Air enters a small suction fan through this part, which must guide it into the impeller's eye and let as little as possible leak back round it. The datum is the floor of the fan's well, on the fan's axis. Below the floor is a 33 mm hole through a collar 4.5 mm deep. The impeller turns at 21,500 rpm; its eye is a ring of 26 mm bore and 28.4 mm outside whose lower end is 1 mm below the floor, and its disc runs 2 mm above the floor. The pressure across the gap is about 3 kPa. The part must survive a light touch by the ring without harming it. It goes in from above, by hand, 50,000 times a year.

A close gap beside a ring at 21,500 rpm will be touched sooner or later, so the part is soft: moulded silicone.

The throat matches the eye's 26 mm bore and flares to 31.4 mm at the bottom, 6.5 mm below the floor, so the air turns in smoothly. A step round the throat takes the eye's ring. It leaves 0.8 mm a side and 0.6 mm below the ring's end, and the leaking air has to turn a corner. The side gap closes a little when the part is squeezed into its hole.

The barrel is 33.4 mm across for a 33 mm hole, which seals it. A barb of 34.2 mm snaps out under the collar, and a flange 37 mm wide and 1 mm thick rests on the floor, 1 mm below the disc. No screw or glue is needed, and the barb is soft enough to strip out of the mould.

CAD program (OpenSCAD, mm):

```openscad
// Inlet funnel. z = 0 is the floor of the fan's well.

$fn = 180;

RIB = 1.2;
SOFT_PRESS = 0.4;
SOFT_BARB = 0.4;
WELL_Z = 33;
INLET_D = 33;
INLET_L = 4.5;
FUNNEL_RIM = 37;
FUNNEL_L = 6.5;
FAN_GAP = 0.6;
EYE_GAP = 0.8;  // the eye's gap narrows as the funnel is pressed in
EYE_D = 26;
SHROUD_Z = 35;
EYE_RING_H = 3;

r = (INLET_D + SOFT_PRESS) / 2;
ring = EYE_D / 2 + RIB + EYE_GAP;
step = SHROUD_Z - EYE_RING_H - FAN_GAP - WELL_Z;

// Points between a and b on the arc of the given radius, counterclockwise, ends left out
function arc_between(a, b, radius, n = 32) =
    let (
        d = b - a,
        h = sqrt(radius * radius - d * d / 4),
        c = (a + b) / 2 + [-d.y, d.x] / norm(d) * h,
        from = atan2(a.y - c.y, a.x - c.x),
        to = atan2(b.y - c.y, b.x - c.x),
        sweep = to < from ? to - from + 360 : to - from
    )
    [for (i = [1 : n - 1]) c + radius * [cos(from + sweep * i / n), sin(from + sweep * i / n)]];

module funnel() {
    rotate_extrude()
        polygon(concat(
            [
                [r - 1, -FUNNEL_L],
                [r - SOFT_BARB, -FUNNEL_L],
                [r + SOFT_BARB, -INLET_L - SOFT_BARB],
                [r, -INLET_L],
                [r, 0],
                [FUNNEL_RIM / 2, 0],
                [FUNNEL_RIM / 2, 1],
                [ring, 1],
                [ring, step],
                [EYE_D / 2, step]
            ],
            arc_between([EYE_D / 2, step], [r - 1, -FUNNEL_L], FUNNEL_L)
        ));
}

funnel();
```
